In a hand-operated vacuum gate valve, this block rolls between two walls 31 mm apart. A link pushes it, and it drives two toggles that press the gate shut. We need 400 a year.

Datum, valve shut: bore axis at mid-depth; x toward the closed end, y across, z away from the seat.

- Wheels: 8 mm axles at x ±42, z 0.3, held with 0.03 mm play over |y| 73.3 to 84. 12 mm clips keep them on the inner side; leave room there in to |y| 71.1.
- Toggles: 6 mm thick, inner faces at |y| 39.7, on 6 × 20 dowels at x −3.4, z 8.4.
- Gate pin: 8 mm, at x 0, z −1. Stop its ends at |y| 45.7; keep the space between clear beyond x −10.
- Link: 6 mm thick, end radius 10, at z 0. It swings from −x by 19° toward +y and 49° toward −y.
- Link's eccentric pin: 14 and 6 mm journals, 1.5 mm throw, axis x −28.7, y 11.3; set from behind, then locked.
- Spring leg: 2.2 mm wire, y 16.4, sloping by 20° from z −2.8 at x −10 to z 0.1 at its end, x −18.
- The lifted gate rests at z −5.45.
- Loads: 3.6 kN along z, 1.3 kN along x.
- 1e-9 mbar, 150 °C, no grease or trapped air.

The block passes the gate's 3.6 kN to the back wall through four wheels, about 0.9 kN each. The axle bores leave only 1.75 mm of steel on the gate's side, which is where the axles press, so I mill it from 17-4PH plate and age it.

It is 19.5 mm thick, from the gate's rest to 1.45 mm short of the wall. That leaves a 10.85 mm cheek behind the link to hold the eccentric pin's 14 mm journal. An M5 screw from the rear edge locks that pin.

An 80 mm cutter makes the 6.4 mm link slot. Its curved floor opens to about 76 mm at the rear edge, enough for the link's swing both ways. The cutter's axis comes within 11.7 mm of that edge, so it needs a solid shank no thicker than 22 mm; the collars of a stock arbor would strike the block.

Two rails stand 91.8 mm apart and shut in the gate pin, so it needs no clips. The toggles' dowels enter from outside through 6.5 mm bores and are pressed only over the last 13.8 mm. The spring's hole breaks into the link slot, and a 2 mm hole vents the eccentric pin's bore, so neither traps air.

The part in CadQuery (millimetres):

```python
"""Rear block. A bar with two rails, on four wheels, that takes the lower link's push to the toggles; the side toward the gate lies on z = 0."""

from math import cos, radians, sin, sqrt, tan
import cadquery as cq

SIDE_PLAY = 0.2
DOWEL_PRESS = 0.01
EDGE = 0.5
SEAT_PROUD = 0.5
CASE_W = 194
CASE_T = 37
WALL = 3
MOUTH_X = -259
PLATE_T = 15
ROOM_W, ROOM_T = CASE_W - 2 * WALL, CASE_T - 2 * WALL
JOINT_X = MOUTH_X - PLATE_T
OVER_CENTRE = 3
LINK_T, EYE_R = 6, 8
ANCHOR_OFF = -82
ANCHOR_H = 13
UPPER_L = 146
LOWER_L, LOWER_R, WRIST_OFF = 98, 10, -10  # shut, the lower link points at the gate's centre
PIN_D = 8
SLOT_W = LINK_T + 2 * SIDE_PLAY
STACK = SLOT_W + 2 * LINK_T
THROW, THROW_ANGLE = 1.5, 60  # a larger angle (clockwise, seen from behind) pushes the block on: about 85 takes up the pins' play
WRIST_HEAD = 14
WRIST_TIP = 6
LOCK_D = 5
LOCK_VENT = 2
GATE_T = 7
GATE_GAP, LIFT = 0.05, 2.5  # the seat is the gate's metal stop
LUG, LUG_AT, PIN_H = 11, 34, 7
TOGGLE_L = 10
TOGGLE_ANGLE = 70
TOGGLE_PIN, TOGGLE_PIN_L, HEEL_CLEAR = 6, 20, 6.5
WHEEL_D = 30.4
WHEEL_W = 9.5
WHEEL_HUB = 7.5
AXLE_X, CLIP_ROOM = 42, 10  # the rear block's two axles keep the gate level, and share the sealing force clear of the port's weld
BLOCK_T, BLOCK_NOSE, RAIL_X, ELBOW_AT = 19.5, -45, 14, 60
CORNER_R, SAW_D = 3.5, 80
ARM_W = 8
BAY_X = 10  # room for the spring
WIRE, COIL_R, COIL_PITCH, COILS = 2.2, 5.75, 2.7, 12
LEG_ANGLE = 20
LEG_HOLE = 6
LEG_DEEP = 10


def polar(length, angle):
    return cq.Vector(length * cos(radians(angle)), length * sin(radians(angle)))


GATE_Y = SEAT_PROUD + GATE_GAP - ROOM_T / 2
BLOCK_Y = GATE_Y + GATE_T + LIFT  # the lifted gate lies on the rear block
AXLE_Y = (ROOM_T - WHEEL_D) / 2
CHEEK = BLOCK_Y + BLOCK_T - SLOT_W / 2
CENTRE = cq.Vector(0, GATE_Y + GATE_T + PIN_H)
HEEL = CENTRE + polar(TOGGLE_L, 180 - TOGGLE_ANGLE)
TOGGLE_AT = LUG_AT + LUG / 2 + SIDE_PLAY
RAIL_AT = TOGGLE_AT + LINK_T + SIDE_PLAY
ARM_AT = LUG_AT - LUG / 2 - SIDE_PLAY - ARM_W
WHEEL_AT = ROOM_W / 2 - AXLE_Y - WHEEL_W
EAR_OUT = WHEEL_AT - SIDE_PLAY
EAR_IN = WHEEL_AT + WHEEL_HUB - STACK
HEEL_OUT = TOGGLE_AT + TOGGLE_PIN_L
COIL_H = COIL_PITCH * (COILS + 2 * LEG_ANGLE / 360)
COIL_OFF = COIL_R - (WIRE + PIN_D) / 2  # the coil hangs on the central pin
LEG_Y = CENTRE.y + COIL_OFF + BAY_X * tan(radians(LEG_ANGLE)) - (COIL_R + WIRE / 2) / cos(radians(LEG_ANGLE)) + LEG_HOLE / 2
ANCHOR = cq.Vector(JOINT_X + ANCHOR_H, ANCHOR_OFF)
LOCKED = cq.Vector(UPPER_L, 0) + polar(LOWER_L, OVER_CENTRE)
WRIST = cq.Vector(ANCHOR.x + sqrt(LOCKED.Length**2 - (WRIST_OFF - ANCHOR_OFF) ** 2), WRIST_OFF)
JOURNAL = WRIST - polar(THROW, THROW_ANGLE)
SAW_X = JOURNAL.x + THROW + LOWER_R + EDGE - SAW_D / 2
SIDES = (1, -1)


def rod(plane, origin, d, start, end):
    return cq.Workplane(plane, origin=origin).workplane(offset=start).circle(d / 2).extrude(end - start)


def mirrored(half):
    return half + [(x, -y) for x, y in reversed(half)]


ear, root = AXLE_X + EYE_R, AXLE_X - CLIP_ROOM
block = (
    cq.Workplane("XY")
    .polyline(mirrored([(-BAY_X, ARM_AT), (-RAIL_X, RAIL_AT), (RAIL_X, RAIL_AT), (root, EAR_IN), (ear, EAR_IN), (ear, EAR_OUT),
                        (-ear, EAR_OUT), (-ear, EAR_IN), (-root, EAR_IN), (-root, ELBOW_AT), (BLOCK_NOSE, ELBOW_AT - EYE_R)]))
    .close()
    .extrude(BLOCK_T)
    .edges("|Z")
    .fillet(CORNER_R)
    .faces(">Z")
    .workplane(origin=(JOURNAL.x, -JOURNAL.y, BLOCK_T))
    .cboreHole(WRIST_TIP, WRIST_HEAD, CHEEK)
)

lock = (0, -JOURNAL.y, BLOCK_T - CHEEK / 2)
block = block.cut(rod("YZ", lock, LOCK_D, BLOCK_NOSE, JOURNAL.x))
block = block.cut(rod("YZ", lock, LOCK_VENT, JOURNAL.x, 0))

# sawn slot for the lower link
block = block.cut(rod("XY", (SAW_X, -JOURNAL.y, -BLOCK_Y), SAW_D, -SLOT_W / 2, SLOT_W / 2))

for x in (-AXLE_X, AXLE_X):
    for s in SIDES:
        block = block.cut(rod("XZ", (x, 0, AXLE_Y - BLOCK_Y), PIN_D, s * EAR_IN, s * EAR_OUT))

heel = (HEEL.x, 0, HEEL.y - BLOCK_Y)
block = block.cut(rod("XZ", heel, TOGGLE_PIN - DOWEL_PRESS, -EAR_OUT, EAR_OUT))
for s in SIDES:
    block = block.cut(rod("XZ", heel, HEEL_CLEAR, s * HEEL_OUT, s * EAR_OUT))

block = block.cut(rod("YZ", (0, COIL_H / 2, LEG_Y - BLOCK_Y), LEG_HOLE, -BAY_X - LEG_DEEP, 0))

result = block
```
